The sensor board of a servo motor's encoder sits on this base, behind the rear plate. Heights run from the plate's back.
- Plate: 20 mm bore on the axis; tapped M3 holes 31 mm to either side; screws with 9 mm washers.
- A 10 mm shaft turns through the middle.
- Board: 46 mm across, 1.6 mm thick, underside at 5.5 mm. Four holes for 2.2 mm tapping screws at 19.5 mm radius, at 45° and every 90° from there.
- Cap: slips over from behind, 49.7 mm inside, from 5 mm up.
- Connectors begin 26.5 mm above and below the axis.
- With its screws slack, the base must turn at least 7° each way, staying centred.
- Up to about 86 °C. Mould without slides. 5,000 a year.

Turning while staying centred asks for a round pilot and curved slots. The pilot is 19.8 mm across and 2 mm long, in the plate's 20 mm bore. Two ears carry slots 3.4 mm wide at 31 mm radius, which allow 8° either way. The ears point sideways, clear of the connectors.

Glass-filled PBT insulates the board and stays stiff when hot. Everything draws straight out of the mould; the rim and the posts have 1° of draft.

The floor is 2 mm thick. Four posts, 5 mm across at the foot, lift the board to 5.5 mm, and their 1.75 mm holes take the tapping screws. Fillets of 0.5 mm strengthen the posts where they meet the floor.

A rim 49 mm across rises to the board's top face at 7.1 mm. It surrounds the board with a little play and fits inside the cap. The 16 mm hole leaves the shaft 3 mm all round.

CAD program (CadQuery, mm):

```python
"""Encoder base. A dish with a pilot below, four posts for the board, and two slotted ears by which it is turned to the winding."""

import math
import cadquery as cq

M3_CLEAR = 3.4
STUD_R = 31
BASE_D, BASE_FLOOR, BASE_HOLE_D, BASE_PILOT_D, BASE_PILOT_L = 49, 2, 16, 19.8, 2
EAR_R, EAR_W, EAR_SPAN, MOULD_DRAFT = 30, 14, 16, 1
POST_R, POST_D, POST_ROOT_R, POST_HOLE_D, POST_ANGLES = 19.5, 5, 0.5, 1.75, (45, 135, 225, 315)
BOARD_AT = 5.5
BOARD_D = 46
BOARD_T = 1.6
BOARD_TOP = BOARD_AT + BOARD_T


def slope(angle):
    return math.tan(math.radians(angle))


def polar(r, angle):
    return r * math.cos(math.radians(angle)), r * math.sin(math.radians(angle))


def arc_slot(r, angle, sweep, width):
    start, end = angle - sweep / 2, angle + sweep / 2
    inner, outer = r - width / 2, r + width / 2

    def tip(at, side):
        (x, y), (dx, dy) = polar(r, at), polar(width / 2, at + side)
        return x + dx, y + dy

    return (
        cq.Workplane("XY")
        .moveTo(*polar(outer, start))
        .threePointArc(polar(outer, angle), polar(outer, end))
        .threePointArc(tip(end, 90), polar(inner, end))
        .threePointArc(polar(inner, angle), polar(inner, start))
        .threePointArc(tip(start, -90), polar(outer, start))
        .close()
    )


lean, rim, room = slope(MOULD_DRAFT), BASE_D / 2, BOARD_D / 2 + 0.1
dish = [
    (BASE_HOLE_D / 2 + 0.1, -BASE_PILOT_L),
    (BASE_PILOT_D / 2 - 0.3, -BASE_PILOT_L),
    (BASE_PILOT_D / 2, 0.3 - BASE_PILOT_L),
    (BASE_PILOT_D / 2, 0),
    (rim + BOARD_TOP * lean, 0),
    (rim, BOARD_TOP),
    (room + 0.1, BOARD_TOP),
    (room, BASE_FLOOR),
    (BASE_HOLE_D / 2 + 0.1, BASE_FLOOR),
    (BASE_HOLE_D / 2, 0),
]
base = (
    cq.Workplane("XZ")
    .polyline(dish)
    .close()
    .revolve(360, (0, 0, 0), (0, 1, 0))
    .edges("%CIRCLE")
    .filter(lambda edge: abs(edge.radius() - room) < 0.01)
    .fillet(0.5)
)

for angle in (0, 180):
    ear = arc_slot(EAR_R, angle, EAR_SPAN, EAR_W).extrude(BASE_FLOOR)
    ear = ear.cut(arc_slot(STUD_R, angle, EAR_SPAN, M3_CLEAR).extrude(BASE_FLOOR))
    base = base.union(ear)

posts = cq.Workplane("XY").pushPoints([polar(POST_R, angle) for angle in POST_ANGLES])
base = base.union(posts.circle(POST_D / 2).extrude(BOARD_AT, taper=MOULD_DRAFT))
base = base.cut(posts.circle(POST_HOLE_D / 2).extrude(BOARD_AT))
base = (
    base.edges("%CIRCLE")
    .filter(lambda edge: abs(edge.Center().z - BASE_FLOOR) < 0.01 and abs(edge.radius() - POST_D / 2) < 0.3)
    .fillet(POST_ROOT_R)
)

result = base
```
